Fixed axle for a crawler's bottom roller; the roller turns on it in oil. All positions are from the middle, and the same on both sides.

Two bushes with a 42.0 mm bore fill 9 to 47. Their flanges face the middle at 6.3 and must take the roller's side thrust. Face seals meet at 61.5. The 35 mm bores of the end brackets start at 73, and each seals with an O-ring of 31 × 2. The brackets' stop faces, at 72, hold the axle endwise. A wire ring, 2.5 thick, keeps each bracket on before mounting; its recess starts at 114.2.

The frame bears down on the axle from 85 to 120, on a level face 14 mm above the centre line. The axle mustn't turn, and may not pass 120. Oil is filled from one end and must reach bushes and seals.

With the machine on one stone the roller carries 50 kN. 1,440 a year.

Bending settles the material. Each bush passes 25 kN at 28 mm from the middle, and the frame answers at 102.5: 25 × 74.5 = 1,860 N m. In the 41.92 mm journal with its oil bore that makes about 264 MPa, beside a sharp shoulder. I take 42CrMo4, turned, with the journals hardened and ground.

A 54 mm collar, 12 wide, stands between the bush flanges with 0.3 mm to spare on each side and takes the thrust. The ends step down to 34.95 mm for the brackets, and carry grooves for O-ring and wire ring.

Flats, 14 mm above the centre, bear directly on the frame. They carry the load and stop the shaft from turning.

A 16.5 mm bore from one end holds the oil, behind an M18 plug thread. Cross holes of 5 mm lead to the middle, the bushes and the seals. Those at the bushes open only upward, away from the loaded side.

The model, in CadQuery:

```python
"""Roller shaft. z runs along it from the middle, y points up."""

import cadquery as cq

SIDES = (-1, 1)  # the shaft's two ends
RAIL_Y = 36
TIP_Y = 85
FRAME_HALF = 120
FRAME_LOW = 200
TREAD_R = 65
ROLLER_Z = TIP_Y + RAIL_Y + TREAD_R
FLAT_Y = FRAME_LOW - ROLLER_Z
SLEEVE_FROM = 9
BUSH_TO = 47
JOURNAL_D, RUNNING, COLLAR_D, COLLAR_HALF, SHAFT_END_D, SHOULDER = 42, 0.08, 54, 6, 35, 72
SHAFT_GROOVE_AT, SHAFT_GROOVE_W, SHAFT_GROOVE_D = 74, 2.7, 31.8  # for an O-ring 31 x 2
SNAP_AT = 114.5
SNAP_WIRE = 2.5
OIL_BORE, OIL_PLUG_D, OIL_TAP, OIL_HOLE, OIL_PAST = 16.5, 18, 13, 5, 4
SEAL_FACE = 61.5
OIL_TO = -SEAL_FACE - OIL_PAST
OIL_HOLES = [(0, True), *[(s * z, through) for z, through in (((SLEEVE_FROM + BUSH_TO) / 2, False), (SEAL_FACE, True)) for s in SIDES]]  # oil room, both bushes, both seals; those right through also vent
DISC_TO = 79
END_FIT = 0.05  # of the shaft's end in its bracket


def round_bar(diameter, half, chamfer):
    """A bar about the middle of the shaft, chamfered at both ends."""
    return cq.Workplane("XY").cylinder(2 * half, diameter / 2).faces("<Z or >Z").edges().chamfer(chamfer)


def ring(bore, outside, z, width):
    return cq.Workplane("XY", origin=(0, 0, z)).circle(outside / 2).circle(bore / 2).extrude(width)


shaft = (
    round_bar(SHAFT_END_D - END_FIT, FRAME_HALF, 1)
    .union(round_bar(JOURNAL_D - RUNNING, SHOULDER, 0.5))
    .union(round_bar(COLLAR_D, COLLAR_HALF, 0.5))
    .faces(">Z")
    .workplane(origin=(0, 0, FRAME_HALF))
    .cboreHole(OIL_BORE, OIL_PLUG_D, OIL_TAP, FRAME_HALF - OIL_TO)  # M18 x 1.5
)

# From the oil bore to the unloaded side, or right through
for z, through in OIL_HOLES:
    shaft = shaft.cut(cq.Workplane("XZ", origin=(0, 0, z)).circle(OIL_HOLE / 2).extrude(-COLLAR_D, both=through))

for s in SIDES:
    shaft = (
        shaft.cut(ring(SHAFT_GROOVE_D, JOURNAL_D, s * SHAFT_GROOVE_AT, s * SHAFT_GROOVE_W))
        .cut(ring(SHAFT_END_D - SNAP_WIRE, JOURNAL_D, s * SNAP_AT, s * SNAP_WIRE))
        .cut(cq.Workplane("XY").box(JOURNAL_D, 20, 50).translate((0, FLAT_Y + 10, s * (DISC_TO + 25))))  # the flats bear on the frame
    )

result = shaft
```
